Wanted: the large gear of a spur pair that drives the forearm roll of a heavy robot.

- It meshes with a pinion of module 2, 18 teeth and 20° pressure angle, 16 mm wide, at a centre distance of 84 mm. The pinion's teeth are thinned by 0.12 mm.
- It sits on a hollow shaft with an external spline of module 1, 56 teeth and 20° pressure angle, 58 mm over the tips, between a shoulder and a circlip 14 mm apart. The spline's teeth are thinned by 0.12 mm. The shaft drives a 44 to 1 reducer.
- The pinion brings up to 33 N m at the peak and turns at up to 4,800 rpm, in both directions.
- Backlash must be small, since the robot's accuracy depends on it.
- It runs in oil in a closed gearbox and should last the robot's life.
- Yearly need: 2,000.

The centre distance gives the tooth count: 2 x 84 / 2 - 18 = 66 teeth, so the ratio is 3.67 and the tip diameter 136 mm. The wheel carries up to 33 x 3.67 = 121 N m, which is 1.8 kN at the teeth.

I make it of 16MnCr5, hobbed and then case-hardened, for wear over a long life in both directions. Hardening distorts the teeth, so the flanks are honed afterwards to grade 6. The teeth are thinned by 0.12 mm for backlash. With the pinion's 0.12 mm the pair has 0.24 mm, which is 0.21° at the wheel and 0.005° behind the reducer.

The face is 14 mm wide and fills the space between shoulder and circlip. The pinion is 2 mm wider, so small errors along the shaft cost no tooth contact.

The bore carries the matching internal spline, broached through. From there to the tooth roots about 34 mm of solid steel remain. The body stays a plain disc, simple to turn and to clamp on a splined arbor for honing.

The spline alone would not keep the backlash small. Its gaps are 0.04 mm wide of nominal and the shaft's teeth 0.12 mm thin, so a bare wheel would have 0.16 mm of play there, which is 0.38 mm at the gear teeth. I therefore have it bonded to the shaft with retaining compound, on degreased splines, and clocked true before this sets. That leaves 0.08 mm to fill on each side of a tooth, which takes a gap-filling grade. The 121 N m are 4.3 kN at the spline's radius of 28 mm. Even on a plain cylinder of 56 mm, 14 mm long, the bond would bear only 1.8 N/mm², and such compounds hold over 10.

The model, in FreeCAD:

```python
"""A4 wheel."""

import math

import FreeCAD as App
import Part
from FreeCAD import Vector

LEAD_IN = 0.5
BACKLASH = 0.12
WRIST_GEARS = (2, 18, 66)
SPUR_FACE = 14


def polar(r, angle):
    return Vector(r * math.cos(math.radians(angle)), r * math.sin(math.radians(angle)), 0)


def teeth(module, count, backlash=BACKLASH, tip=1.0, root=1.25):
    """Involute teeth of 20 degrees, the first on the x axis."""
    r = module * count / 2
    base, top, floor = r * math.cos(math.radians(20)), r + tip * module, r - root * module

    def involute(radius):
        a = math.acos(base / radius)
        return math.tan(a) - a

    def half(radius):
        return math.degrees((math.pi * module / 2 - backlash) / (2 * r) + involute(r) - involute(radius))

    middle, edges = (floor + top) / 2, []
    for k in range(count):
        mid, after = 360 * k / count, 360 * (k + 1) / count
        rise = [polar(s, mid - half(s)) for s in (floor, middle, top)]
        land = [polar(top, mid + way * half(top)) for way in (-1, 0, 1)]
        fall = [polar(s, mid + half(s)) for s in (top, middle, floor)]
        gap = [polar(floor, a) for a in (mid + half(floor), (mid + after) / 2, after - half(floor))]
        edges += [Part.Arc(*points).toShape() for points in (rise, land, fall, gap)]
    return Part.Face(Part.Wire(edges))


def spline_socket(module, count):
    return teeth(module, count, backlash=-0.04, tip=1.25, root=1.0)


def prism(face, z0, z1):
    return face.translated(Vector(0, 0, z0)).extrude(Vector(0, 0, z1 - z0))


def turn(outside, bore, length):
    """A ring with lead-ins that run on past the tips of both sets of teeth."""
    r_out, r_in = outside / 2, bore / 2
    profile = [
        (r_out - LEAD_IN, 0),
        (r_out + LEAD_IN, 2 * LEAD_IN),
        (r_out + LEAD_IN, length - 2 * LEAD_IN),
        (r_out - LEAD_IN, length),
        (r_in + LEAD_IN, length),
        (r_in - LEAD_IN, length - 2 * LEAD_IN),
        (r_in - LEAD_IN, 2 * LEAD_IN),
        (r_in + LEAD_IN, 0),
    ]
    # on the y axis the seam falls in a gap of both sets of teeth
    points = [Vector(0, r, z) for r, z in profile]
    face = Part.Face(Part.makePolygon(points + points[:1]))
    return face.revolve(Vector(0, 0, 0), Vector(0, 0, 1), 360)


A4_SPLINE = (1, 56)  # bonded to the shaft with retaining compound, which takes up the play

module, count = WRIST_GEARS[::2]
bore = A4_SPLINE[0] * (A4_SPLINE[1] - 2)

wheel = turn(module * (count + 2), bore, SPUR_FACE)
wheel = wheel.common(prism(teeth(module, count), -1, SPUR_FACE + 1))
wheel = wheel.cut(prism(spline_socket(*A4_SPLINE), -1, SPUR_FACE + 1))

result = wheel
Part.show(result)
```
